- Ties a saw carriage's upright saddle to its rear shelf on the left side, holds the end of a bellows and meets the end buffer.
- Datum: the saddle's rear face and lower edge, y rearward, z up.
- Saddle edge: M8 threads at y -12.5, z 118, 183 and 328.
- Shelf edge: M8 threads at y 62 and 232, z 374.5.
- Bellows frame: an angle-shaped strip 30 wide along the front and top, from y -13 to 312, top at z 393. Its M4 screws are at y 67 and 267, z 406. It needs a flat face with no heads standing out.
- Buffer: 30 in diameter at y 37, z 150. It pushes square to the face with up to 5 kN.
- Keep clear: rails from y 25 rearward at z 28 to 62 and 238 to 272; the bars under them from y 50 at z 20 to 70 and 230 to 280; bridge posts from y 72; a rack up to z 355.
- Wet slurry outside.
- 120 a year.

One flat plate can do all three jobs if its outline steps round the bridge. I laser-cut it from 8 mm S235, 340 x 418 overall.

An upright strip runs up the saddle's edge and stops at y 20, 5 short of the rails. An arm runs back along the shelf with its lower edge at z 359, 4 above the rack. Between the two rails a tab 95 high reaches back to y 62 and meets the buffer.

The buffer sets the thickness. It pushes 37 behind the saddle's edge: 5,000 x 37 = 185 N m. If only the tab's 95 mm of height carried this, the stress would be 185,000 / (95 x 8² / 6) = 183 MPa, below the 235 MPa yield.

Eight millimetres also lets the five M8 heads be countersunk flush, so the bellows frame lies flat. The M4 screws go into threads in the plate.

The model, in CadQuery:

```python
"""Left wing: x runs forward from the saddle's rear face, y up from 5 below the saddle's lower edge, z outward from its side."""

import cadquery as cq


def shifted(spots, dx=0, dy=0):
    return [(x + dx, y + dy) for x, y in spots]


CLEAR = {4: 4.5, 5: 5.5, 6: 6.6, 8: 9, 10: 11, 12: 13.5, 16: 17.5}  # ISO 273, medium
COUNTERSINK = 2.24  # ISO 10642: head over thread diameter
RAIL = {35: dict(w=34, h=29, waist=25, top=55, gap=7.5, block=(112, 70), steel=80, holes=50, deep=12),
        30: dict(w=28, h=26, waist=20.5, top=45, gap=6, block=(97, 60), steel=70, holes=40, deep=10)}  # ISO 12090
SEAT = 1
BEAM_TOP = 1140
PAD_SEAT = 18
Y_BAR_H = 35
PLATE = 25  # thickness of the saddle, the shelf and the trucks that carry the bridge
TRUCK_Z = BEAM_TOP + PAD_SEAT + RAIL[35]["top"] - SEAT
TRUCK_TOP = TRUCK_Z + PLATE
BRIDGE_Y = 870
CHORD = (250, 100, 8)
POST_H = 110
BRIDGE_FOOT_T = 20
RISER = (60, 60, 8)
BRIDGE_Z = TRUCK_TOP + BRIDGE_FOOT_T + RISER[1]
BRIDGE_TOP = BRIDGE_Z + 2 * CHORD[1] + POST_H
X_BAR_H = 20
SADDLE_BACK = BRIDGE_Y - PAD_SEAT - RAIL[35]["top"] + SEAT
SHELF_Z = BRIDGE_TOP + X_BAR_H + TRUCK_Z - BEAM_TOP - Y_BAR_H
WING_T, WING_SCREW_Z, WING_SCREW_Y = 8, (1440, 1505, 1650), (860, 1030)
WING = [(770, 1322), (818, 1322), (818, 1425), (860, 1425), (860, 1520), (818, 1520), (818, 1681), (1110, 1681), (1110, 1740), (770, 1740)]
WING_SCREWS = [(SADDLE_BACK - PLATE / 2, z) for z in WING_SCREW_Z] + [(y, SHELF_Z + PLATE / 2) for y in WING_SCREW_Y]
TAB_HOLE = 13
X_BELLOWS_Y = (785, 1110)
X_BELLOWS_Z = (BRIDGE_Z + 2, 1715)
X_TABS = (80, 280)


def make_right_wing():
    own = lambda spots: shifted(spots, -SADDLE_BACK, -BRIDGE_Z)
    return (
        cq.Workplane("XY")
        .polyline(own(WING)).close()
        .extrude(WING_T)
        .faces(">Z").workplane(origin=(0, 0, 0))
        .pushPoints(own([(X_BELLOWS_Y[0] + u, X_BELLOWS_Z[1] + TAB_HOLE) for u in X_TABS]))
        .hole(4)
        .faces(">Z").workplane(origin=(0, 0, 0))
        .pushPoints(own(WING_SCREWS))
        .cskHole(CLEAR[8], COUNTERSINK * 8, 90)
    )


result = make_right_wing().mirror("YZ")
```
